- Carries the backward-looking rangefinder of a tunnel drone on a 6 mm carbon guard rod.
- Datum: the rod's axis; y points outward (astern), z up.
- Sensor: 35 wide, 21 high, 13 deep, 6 g; two 2.2 mm tapping screws 30 apart at mid-height. It must look straight along y.
- Its beam has to pass between two obstacles: a bumper bar whose top is at z = 18, 130 out, and the tip of a boom whose underside is at z = 38, 96 out.
- The rod is still free at both ends when this part is fitted, and it must not turn on the rod afterwards.
- Accidental push on the sensor: 10 N.
- Spray; 25 a year.

The gap between bar and boom runs from z = 18 to 38, so the sensor's centre goes at z = 28. Its back stands 8 mm inboard of the rod.

Because the rod's ends are free, the clip is a closed ring that slides on and is bonded. It needs no screw and does not notch the carbon. The ring is 10 mm across and 12 mm long, with a 6.3 mm bore. A 10 N push at 28 mm twists it with 280 N mm, and over the rod's surface that is only 0.4 MPa in the adhesive.

A post 7 mm wide and 6 mm deep rises to a thin pad, 36 × 22 × 1.6 mm, behind the sensor. A crosswise rib, also 6 mm deep, gives the two screws their length and joins the post in a T, so the pad can stay thin. Sintered PA12 makes ring, post and pad in one piece.

The model, in CadQuery:

```python
"""Rear guard clip."""

import cadquery as cq

ROD_D = 6
SMALL_PILOT = 1.7
BOND_GAP = 0.3  # play of a bonded rod in a sintered socket
SOCKET_D = 9
LEAD_IN = 0.4
RANGER_W = 35
RANGER_H = 21
RANGER_EARS = 30
BRACKET_T = 6
SEAT_T = 1.6
RIB_W = 7
CLIP_L, REAR_CLIP = 12, (8, 28)  # inboard of and above the guard rod; the rear beam passes between tail bar and boom
SIDES = (1, -1)

RANGER_HOLES = [(side * RANGER_EARS / 2, 0) for side in SIDES]

inboard, rise = REAR_CLIP
half, face = CLIP_L / 2, -inboard
seat = cq.Workplane("XZ", origin=(0, face, rise))

# The pad behind a rangefinder, on a T of ribs that takes its two screws.
pad = (
    seat.rect(RANGER_W + 1, RANGER_H + 1)
    .extrude(SEAT_T)
    .edges("|Y")
    .edges(">Z")
    .chamfer(2)
)
rib = seat.rect(RANGER_W + 1, RIB_W).extrude(BRACKET_T)
upright = (
    cq.Workplane("XY", origin=(0, face - BRACKET_T / 2, 0))
    .rect(RIB_W, BRACKET_T)
    .extrude(rise)
)
foot = (
    cq.Workplane("XY", origin=(0, (face - BRACKET_T) / 2, -2))
    .rect(RIB_W, BRACKET_T - face)
    .extrude(6)
)

clip = (
    cq.Workplane("YZ")
    .circle((SOCKET_D + 1) / 2)
    .extrude(half, both=True)
    .union(foot)
    .union(upright)
    .union(pad)
    .union(rib)
)

screws = seat.pushPoints(RANGER_HOLES).circle(SMALL_PILOT / 2).extrude(BRACKET_T)

# The bore for a bonded rod, with its lead-in.
bore = cq.Workplane("YZ").circle((ROD_D + BOND_GAP) / 2).extrude(half, both=True)

result = (
    clip.cut(screws)
    .cut(bore)
    .edges(cq.selectors.BoxSelector((half - 0.1, -4, -4), (half + 0.1, 4, 4), boundingbox=True))
    .chamfer(LEAD_IN)
)
```
